- What it does: closes the neck of a robot's painted ABS shell and centres it on a steel neck tube. One is bonded in the top of the body, one in the bottom of the head.
- Datum: the shell's parting plane, on the centreline.
- Shell inside: two half ellipses, 53 mm to each side, 78 mm forward, 34 mm back, narrowed by 2 degrees of draft from the parting plane: up to 1.7 mm a side in front, 0.5 mm behind.
- Neck tube: 30 mm diameter, axis 30 mm forward.
- In the head, a flanged collar stands on it, with three M4 screws on a 53 mm circle round the tube, one straight ahead.
- A lead with a 10 x 9.5 mm plug must pass behind the tube.
- It carries a 3 kg head and a 50 N sideways pull at head height.
- 600 a year.

The plate is glued into ABS, so it is ABS as well: the same adhesive holds both faces and nothing pulls apart as it warms. It is flat, so it is routed from sheet, and one outline serves body and head. It must not be laser-cut: ABS this thick melts and chars, and its fumes contain hydrogen cyanide.

The 8 mm thickness gives the bond a broad edge round the shell and room for 6 mm long M4 inserts. These go in three 5 mm holes on the collar's circle; in the body's plate they stay empty.

The tube's hole is 30.5 mm, 0.25 mm clear all round, so the shell is centred but still slides down.

The lead's hole is 18 mm, as the plug measures 13.8 mm across its corners. Its centre lies 16 mm behind the parting plane. That leaves about 9 mm of plate to the rear edge and 22 mm to the tube's hole.

The model, in CadQuery:

```python
"""Neck plate."""

import math
import cadquery as cq

DRAFT = 2
GLUE = 0.16
DRESS_WALL = 3
NECK = (56, 81, 37)  # half width, depth toward +X, depth toward -X
RING_T = 8
NECK_HOLE_X, NECK_HOLE = -16, 18  # passes the head's plug
MAST_X = 30
NECK_TUBE = 30
COLLAR_PCD = 53


def inner_point(wide, deep, turn, wall):
    """The point (depth, width) inside an elliptic half, a bond line from its wall, with draft toward the depth."""
    c, s = math.cos(math.radians(turn)), math.sin(math.radians(turn))
    size = math.hypot(deep * c, wide * s)
    across, out = deep * c / size, wide * s / size  # the skin's normal
    inset = wall + GLUE
    return deep * s - inset * out, wide * c - across * (inset + deep * s * math.tan(math.radians(DRAFT)))


def inner_side(wide, deep, way):
    """Points inside one half of the neck, from +Y to -Y."""
    points = [inner_point(wide, deep, 9 * k, DRESS_WALL) for k in range(1, 20)]
    end = wide - DRESS_WALL - GLUE
    return [(0, end), *((way * x, y) for x, y in points), (0, -end)]


wide, front, back = NECK
result = (
    cq.Workplane("XY")
    .spline(inner_side(wide, front, 1))
    .spline(inner_side(wide, back, -1)[::-1])
    .wire()
    .extrude(RING_T)
    .faces(">Z").workplane(origin=(MAST_X, 0, 0))
    .hole(NECK_TUBE + 0.5)
    .polarArray(COLLAR_PCD / 2, 0, 360, 3)  # for M4 inserts
    .hole(5)
    .faces(">Z").workplane(origin=(NECK_HOLE_X, 0, 0))
    .hole(NECK_HOLE)
)
```
